This is the body of a small classroom robot base, and it carries everything else. Measure from the drive axle, forward and up. Two gearmotors lie crosswise, bodies 23.2 x 12.5 mm centred 5.4 forward at axle height. Their ears, with M2 holes 28 apart, bear outward on faces 35.5 either side of the centre line. The tyres' inner faces are at 43.5. A caster bolts up against a face 13.5 above the axle, centred 80.9 forward, with two M3 screws 31 apart and 12 ahead of its centre; its wheel sweeps a 27.5 radius. Ahead of that sweep a micro servo of the same body and ear pitch must stand with its shaft, 5.4 off its middle, on the centre line. Boards and batteries of 250 g, with unknown hole patterns, fix on top with M2.5 screws. The body may weigh 70 g. We need 10,000 a year, for indoor use.

One sheet folded into a channel does the whole job: the deck carries the boards and the flanges carry the gearmotors. I use 5052-H32 aluminium, 1.5 mm thick, which comes to about 50 g. Steel would be about 150 g and break the mass limit.

At 10,000 a year a piercing and blanking die pays, followed by two brake bends of 1.5 mm inside radius. Each side window starts 8.6 mm below the deck top and the bend ends at 3 mm, so the window keeps its shape. The flanges are only 8 mm deep between the lobes that surround the windows.

The windows are 23.5 x 12.8, which leaves 0.15 mm a side. The servo's window lies crosswise in the flat nose, 5.4 mm off centre with its two ear holes, to put the shaft on the centre line. A round 5 mm would leave the shaft 0.4 mm beside the line, more than the 0.15 mm of play can take up. Three 3 mm slots in a fan take the boards' screws at many spacings. There is also a slot with a wider notch at the tail.

CAD program (build123d, mm):

```python
"""Chassis: x runs forward from the tail edge, z = 0 is the top of the deck; the drive axle is at x = 15.6, z = -15."""

import math
from build123d import *

SHEET = 1.5
BEND_R = 1.5
LENGTH, WIDTH, HEIGHT = 156, 74, 25.5
FLANGE_L, STRIP_H = 126.5, 8
LOBE_FOOT, LOBE_SLANT, LOBE_R, LOBE_ROOT_R = 43, 18, 6, 2
NOSE_LOBE_FOOT = 45.5
WINDOW_L, WINDOW_W, WINDOW_R = 23.5, 12.8, 0.3  # takes a 9 g servo case
EAR_PITCH, EAR_HOLE = 28, 2.2  # 9 g servo ears, M2
WINDOW_DROP = 15
TAIL_WINDOW_X, NOSE_WINDOW_X, DECK_WINDOW_X = 21, 103.5, 131
DECK_WINDOW_Y = -5.4  # puts the servo's shaft on the centre line
NOSE_W, NOSE_TIP_W, NOSE_SLANT, NOSE_R, NOSE_TIP_R = 61, 45.5, 20, 25, 1.5
SLOT_W, SLOT_R = 3, 0.5
TAIL_SLOT_X, TAIL_SLOT_L = 6, 59
NOTCH_L, NOTCH_W = 5, 10.5
FAN_FROM, FAN_TO, FAN_Y, FAN_SLANT = 30.5, 79, 9.2, 20
NOSE_SLOT_FROM, NOSE_SLOT_TO, NOSE_SLOT_W, NOSE_SLOT_Y = 135.5, 149.5, 4.5, 24
M3_HOLE = 3.2
SPARE_HOLES = [(77, 20.5), (84, 13.5), (104, 13.5)]  # each on both sides
CASTER_X = 96.5
CASTER_HOLES_X = 24
CASTER_HOLES_Y = 31
CASTER_SCREWS = [(CASTER_X + CASTER_HOLES_X / 2, j * CASTER_HOLES_Y / 2) for j in (-1, 1)]


def tan(degrees):
    return math.tan(math.radians(degrees))


def outline(corners):
    """A face through corners (x, y) or (x, y, radius)."""
    clockwise = sum(a[0] * b[1] - a[1] * b[0] for a, b in zip(corners, [*corners[1:], corners[0]])) < 0
    with BuildSketch(mode=Mode.PRIVATE) as face:
        Polygon(*[c[:2] for c in (corners[::-1] if clockwise else corners)], align=None)
        for x, y, radius in (c for c in corners if len(c) == 3 and c[2]):
            fillet(face.vertices().sort_by_distance((x, y, 0))[0], radius)
    return face.sketch.face()


def both_sides(half):
    """The corners of one side, then their mirror image about the x axis."""
    return half + [(c[0], -c[1], *c[2:]) for c in reversed(half)]


def skin(line, offset):
    """The corners of a sheet's face, at an offset to the left of its middle line."""
    corners = []
    for k, (x, y, *radius) in enumerate(line):
        ways = [math.atan2(b[1] - a[1], b[0] - a[0]) for a, b in zip(line, line[1:])][max(k - 1, 0):k + 1]
        turn, way = ways[-1] - ways[0], (ways[0] + ways[-1]) / 2
        step = offset / math.cos(turn / 2)
        corners.append((x - step * math.sin(way), y + step * math.cos(way), *[r - math.copysign(1, turn) * offset for r in radius]))
    return corners


def sheet_section(line, thickness):
    return outline(skin(line, thickness / 2) + skin(line, -thickness / 2)[::-1])


def deck_outline():
    """One side of the flat nose, from its root to its tip."""
    shoulder = LENGTH - (NOSE_W - NOSE_TIP_W) / 2 / tan(NOSE_SLANT)
    return [(FLANGE_L, NOSE_W / 2), (shoulder, NOSE_W / 2, NOSE_R), (LENGTH, NOSE_TIP_W / 2, NOSE_TIP_R)]


def flange_outline():
    """The lower edge of a flange from tail to nose: x, depth under the deck's top, radius."""
    lean, back = (HEIGHT - STRIP_H) * tan(LOBE_SLANT), FLANGE_L - NOSE_LOBE_FOOT
    return [(0, STRIP_H, LOBE_R), (lean, HEIGHT, LOBE_R), (LOBE_FOOT - lean, HEIGHT, LOBE_R), (LOBE_FOOT, STRIP_H, LOBE_ROOT_R),
            (back, STRIP_H, LOBE_ROOT_R), (back + lean, HEIGHT, LOBE_R), (FLANGE_L - lean, HEIGHT, LOBE_R), (FLANGE_L, STRIP_H, LOBE_R)]


def window(x, y, along_x=True):
    a, b = (WINDOW_L / 2, WINDOW_W / 2) if along_x else (WINDOW_W / 2, WINDOW_L / 2)
    return [(x + i * a, y + j * b, WINDOW_R) for i, j in ((-1, -1), (1, -1), (1, 1), (-1, 1))]


def deck_slots():
    edge = TAIL_SLOT_X + SLOT_W
    tail = [(TAIL_SLOT_X, TAIL_SLOT_L / 2), (edge, TAIL_SLOT_L / 2), (edge, NOTCH_W / 2), (edge + NOTCH_L, NOTCH_W / 2)]
    fans = []
    for side in (-1, 0, 1):
        near, far = side * FAN_Y, side * (FAN_Y + (FAN_TO - FAN_FROM) * tan(FAN_SLANT))
        half = SLOT_W / 2 / math.cos(math.radians(side * FAN_SLANT))
        fans.append([(FAN_FROM, far - half), (FAN_TO, near - half), (FAN_TO, near + half), (FAN_FROM, far + half)])
    inner = NOSE_SLOT_TO - NOSE_SLOT_W
    nose = [(inner, NOSE_SLOT_Y - SLOT_W - (inner - NOSE_SLOT_FROM) * tan(NOSE_SLANT)), (NOSE_SLOT_FROM, NOSE_SLOT_Y - SLOT_W),
            (NOSE_SLOT_FROM, NOSE_SLOT_Y), (NOSE_SLOT_TO, NOSE_SLOT_Y - (NOSE_SLOT_TO - NOSE_SLOT_FROM) * tan(NOSE_SLANT))]
    return [[(x, y, SLOT_R) for x, y in slot] for slot in (both_sides(tail), *fans, both_sides(nose))] + [window(DECK_WINDOW_X, DECK_WINDOW_Y, False)]


def deck_holes():
    """x, y and diameter of the deck's round holes."""
    spare = [(x, side * y) for x, y in SPARE_HOLES for side in (-1, 1)]
    return [(x, y, M3_HOLE) for x, y in spare + CASTER_SCREWS] + [(DECK_WINDOW_X, DECK_WINDOW_Y + i * EAR_PITCH / 2, EAR_HOLE) for i in (-1, 1)]


outer = BEND_R + SHEET
middle = WIDTH / 2 - SHEET / 2
channel = sheet_section([(-middle, -outer), (-middle, -SHEET / 2, BEND_R + SHEET / 2), (middle, -SHEET / 2, BEND_R + SHEET / 2), (middle, -outer)], SHEET)
flange = outline([(0, -outer), *[(x, -depth, r) for x, depth, r in flange_outline()], (FLANGE_L, -outer)])
with BuildPart() as chassis:
    with BuildSketch(Plane.YZ):
        add(channel)
    extrude(amount=FLANGE_L)
    with BuildSketch():
        add(outline(both_sides(deck_outline())))
    extrude(amount=-SHEET)
    with BuildSketch(Plane.XZ.offset(WIDTH / 2 - SHEET), Plane.XZ.offset(-WIDTH / 2)):
        add(flange)
        for x in (TAIL_WINDOW_X, NOSE_WINDOW_X):
            add(outline(window(x, -WINDOW_DROP)), mode=Mode.SUBTRACT)
            with Locations((x - EAR_PITCH / 2, -WINDOW_DROP), (x + EAR_PITCH / 2, -WINDOW_DROP)):
                Circle(EAR_HOLE / 2, mode=Mode.SUBTRACT)
    extrude(amount=SHEET)
    with BuildSketch():
        add([outline(slot) for slot in deck_slots()])
        for x, y, d in deck_holes():
            with Locations((x, y)):
                Circle(d / 2)
    extrude(amount=-SHEET, mode=Mode.SUBTRACT)

result = chassis.part
```
